This part carries a glass sample, face down over a mask, into a stage that turns in vacuum. It is pushed in by hand from the front.

It holds a mask 57 x 57 x 0.5 with openings out to 24, glass 60 x 60 x 1.1 no more than 0.3 above the mask, and a copper plate 60 x 60 x 1 on the glass.

From the turning axis and the part's underside when home:
- A cooled plate lies 4.2 up. Only the copper may touch it.
- Guide walls are 76.2 apart. Ledges, 0.5 down, reach in to 28.5. A stop stands 38 behind.
- Four 3 mm spring balls stand at (35.8, -24), (32, 24), (-32, -24) and (-35.8, 24), front negative. Free, they rise to 0.3, the last to 0.5. They must lift the part by 0.5 only at the end of its way, with 16 N together, and hold it there.

30 a year.

The seats' heights do the precise work. The mask lies at 1.4 and the glass at 2.1, so the gap is 2.1 - 1.4 - 0.5 = 0.2. Both seats are milled in one clamping, because the gap depends on their difference. The copper's top comes to 2.1 + 1.1 + 1 = 4.2, while the tray is only 4 thick, so the copper alone meets the cooled plate.

Lanes 3 wide and 1.1 deep in the underside let the balls run free on the way in. Each ends in a 3 mm ramp, 1.2 short of its ball's place, which lifts the tray over the last 4. The two balls on each side stand at different distances from the middle, so no lane passes over another ball's place. A 1.5 hole catches the highest ball and holds the tray.

The body is 76 square in 304, with a 24 mm wide grip in front and a chamfered leading edge. Round reliefs free the glass's corners. The 53 mm window clears the mask's openings.

The model, in build123d:

```python
"""Tray. Slides in on its rails, 0.5 clear of the plate, while the plungers run free in their lanes; the lanes' ends lift it over the last 4."""

from build123d import *

CUT = Mode.SUBTRACT
SIDES = (-1, 1)
TRAY_Z, TRAY_W, TRAY_T, SAMPLE, MASK_T, MASK_GAP = 1106, 76, 4, 60, 0.5, 0.2
STAGE_Z = TRAY_Z + TRAY_T + 0.2
TRAY_LEAD = 1
RAIL_PLUNGERS = [(35.8, -24), (32, 24)]
DETENT_D = 1.5
LANE_W, LANE_DEEP, LANE_RAMP, LANE_END = 3, 1.1, 3, 1.2  # under the tray; a lane runs out just short of its plunger's place


def grid(w, h, x=0, y=0):
    return [(x + a * w / 2, y + b * h / 2) for a in SIDES for b in SIDES]


def boss(d, z0, z1, points=((0, 0),), mode=Mode.ADD):
    with Locations(*[(x, y, (z0 + z1) / 2) for x, y in points]):
        Cylinder(d / 2, abs(z1 - z0), mode=mode)


def holes(d, z0, z1, points=((0, 0),)):
    boss(d, z0, z1, points, CUT)


def slab(w, h, r, z0, z1, points=((0, 0),), mode=Mode.ADD, plane=Plane.XY):
    with BuildSketch(plane.offset(z0)) as outline:
        with Locations(*points):
            RectangleRounded(w, h, r) if r else Rectangle(w, h)
    extrude(outline.sketch, z1 - z0, mode=mode)


def prism(corners, z0, z1, r=0, mode=Mode.ADD, plane=Plane.XY):
    with BuildSketch(plane.offset(z0)) as outline:
        Polygon(*corners, align=None)
        if r:
            fillet(outline.vertices(), r)
    extrude(outline.sketch, z1 - z0, dir=plane.z_dir, mode=mode)


PLUNGERS = [(s * x, s * y) for s in SIDES for x, y in RAIL_PLUNGERS]
SAMPLE_T, BACKING_T = 1.1, 1
SAMPLE_SEAT = round(STAGE_Z - TRAY_Z - BACKING_T - SAMPLE_T, 1)  # the sample lies sunk in the tray; only the copper on its back stands proud and meets the cooled plate
MASK_SEAT = SAMPLE_SEAT - MASK_GAP - MASK_T

with BuildPart() as tray:
    with BuildSketch() as plan:
        Rectangle(TRAY_W, TRAY_W)
        with Locations((0, -TRAY_W / 2)):
            Rectangle(24, 30)  # grip
        fillet(plan.vertices(), 4)
    extrude(amount=TRAY_T)
    for z, inward in ((0, 1), (TRAY_T, -1)):
        prism([(TRAY_W / 2 - TRAY_LEAD, z), (TRAY_W / 2, z), (TRAY_W / 2, z + inward * TRAY_LEAD)], -TRAY_W / 2, TRAY_W / 2, mode=CUT, plane=Plane.YZ)
    slab(53, 53, 3, 0, TRAY_T, mode=CUT)
    slab(57.2, 57.2, 3, MASK_SEAT, TRAY_T, mode=CUT)
    slab(SAMPLE + 0.4, SAMPLE + 0.4, 0, SAMPLE_SEAT, TRAY_T, mode=CUT)
    holes(5, SAMPLE_SEAT, TRAY_T, grid(SAMPLE - 1.5, SAMPLE - 1.5))
    ramp = Vector(0, LANE_RAMP, LANE_DEEP)
    with BuildSketch() as lanes:
        with Locations(*[(x, y + LANE_END + TRAY_W / 2) for x, y in PLUNGERS]):
            SlotOverall(TRAY_W, LANE_W, rotation=90)
    extrude(lanes.sketch, ramp.length, dir=ramp.normalized(), mode=CUT)
    holes(DETENT_D, 0, TRAY_T, PLUNGERS[:1])

result = tray.part
```
